- Middle section of a submerged pump motor's housing. It must pass the motor's heat, up to 50 W, to the water round it.
- Datum: the end face on the brush side.
- Stator: 63 mm across and 65 mm long, starting 2 mm in. Its brush plate, 61 mm across, fills those 2 mm. The stator has to be located lengthwise.
- Two plastic end pieces close the housing. Each has a socket 12 mm deep, and the socket floors are 79 mm apart. The bore is 69.2 mm at the floor and widens by draft to 69.4 mm; over the last 1.5 mm a lead-in opens it to 70.8 mm. Tie rods press them together.
- Both joints must be tight at 2 m depth.
- A key elsewhere takes the motor's torque.
- Chlorinated water at up to 40 °C.
- 20,000 a year.

Between the two sockets 55 mm of sleeve touches the water, about 0.012 m². At 50 W the flux is 4,200 W/m², and 3 mm of stainless steel costs less than 1 K. I choose 316 because it stands chlorinated water without a coating that could be scratched.

It is turned from tube, with both seal seats and the bore cut in one chucking so that they run true to each other. The bore is 63.08 mm, a thin gap for the adhesive that bonds in the stator and carries its heat. At the brush end it steps down to 61.5 mm over 2 mm, which stops the stator lengthwise.

The outside is 69 mm, free in the sockets by 0.2 mm at their floors. Each end has a groove for a 2 mm O-ring, 2.7 mm wide and 66.2 mm at its root, and the socket is 69.3 mm wide there, so the ring is squeezed by 22% and 1.56 mm of steel remains below. Outer chamfers of 0.6 mm ease the ends in.

CAD program (OpenSCAD, mm):

```openscad
// Motor sleeve. Carries the stator's heat to the water; the stator is bonded in against its shoulder.

$fn = 192;

PUMP_END = 94;
PUMP_WALL = 3;
MOTOR_D = 63;
MOTOR_FROM = 14;
SLEEVE_D = 69;
SLEEVE_FROM = 12;
SEAL_ROOT = 66.2;
PUMP_IN = PUMP_END - PUMP_WALL;

SLEEVE_L = PUMP_IN - SLEEVE_FROM;
SLEEVE_BORE = MOTOR_D + 0.08;
SHOULDER_D = MOTOR_D - 1.5;
SHOULDER_L = MOTOR_FROM - SLEEVE_FROM;

// for O-rings 66 x 2
GROOVE_AT = 4;
GROOVE_W = 2.7;
SLEEVE_CHAMFER = 0.6;

r = SLEEVE_D / 2;
bore = SLEEVE_BORE / 2;
root = SEAL_ROOT / 2;
c = SLEEVE_CHAMFER;

end = [
    [r - c, 0],
    [r, c],
    [r, GROOVE_AT],
    [root, GROOVE_AT],
    [root, GROOVE_AT + GROOVE_W],
    [r, GROOVE_AT + GROOVE_W]
];
far_end = [for (i = [len(end) - 1 : -1 : 0]) [end[i][0], SLEEVE_L - end[i][1]]];
inside = [
    [bore + c, SLEEVE_L],
    [bore, SLEEVE_L - c],
    [bore, SHOULDER_L],
    [SHOULDER_D / 2, SHOULDER_L],
    [SHOULDER_D / 2, c],
    [SHOULDER_D / 2 + c, 0]
];

module sleeve() {
    rotate_extrude()
        polygon(concat(end, far_end, inside));
}

sleeve();
```
